An outdoor actuator has an opening through which a technician winds it by hand after a power failure, and it needs a removable plug that keeps out mud, hose water and brief immersion from -40 to +85 °C. Measured from a flat seat at the bottom of a recess in a zinc cover, 26.5 mm wide and at least 5 mm deep, the opening has an M16 x 1.5 thread, 11 mm deep, and a counterbore 21 mm across and 1.5 mm deep for a 16 x 2 mm O-ring, while the end of the turning hand shaft stands 8.5 mm inside. A flat screwdriver must open it, it carries no load beyond its own tightening, and 20,000 are needed a year.

Only tightening loads this plug, so I mould it in glass-filled nylon, which cannot rust in the mud and needs no coating.

The 25 mm head covers the 21 mm counterbore and lands on a 2 mm wide ring of metal round it. That stop squeezes the O-ring from 2 to 1.5 mm, however hard the plug is tightened. The head is 3 mm high and stays below the mouth of the recess.

The threaded shank is 8 mm long, which leaves 0.5 mm to the turning shaft. It is hollow, with a bore that opens from 10.6 to 11 mm for draft, so about 1.6 mm of wall remains under the thread instead of a thick core that would sink as it cools.

Two crossed slots, 7.5 x 1.5 mm and 2 mm deep, take the screwdriver in either direction. They leave 1.3 mm of closed floor.

The model, in build123d:

```python
"""Override plug."""

from build123d import *

CUT = Mode.SUBTRACT
PLUG_THREAD = 16
PLUG_D = 25


def turned(profile, mode=Mode.ADD):
    """A profile of (diameter, z), revolved."""
    with BuildSketch(Plane.XZ) as half:
        Polygon(*[(d / 2, z) for d, z in profile], align=None)
    revolve(half.sketch, Axis.Z, mode=mode)


with BuildPart() as part:
    turned([(0, -3), (PLUG_D - 3, -3), (PLUG_D - 0.2, -2), (PLUG_D, 0), (PLUG_THREAD, 0), (PLUG_THREAD, 7), (14.2, 8), (11, 8), (10.6, 0.3), (0, 0.3)])
    with BuildSketch(Plane.XY.offset(-3)):
        Rectangle(7.5, 1.5)
        Rectangle(1.5, 7.5)
    extrude(amount=2, taper=5, mode=CUT)

result = part.part
```
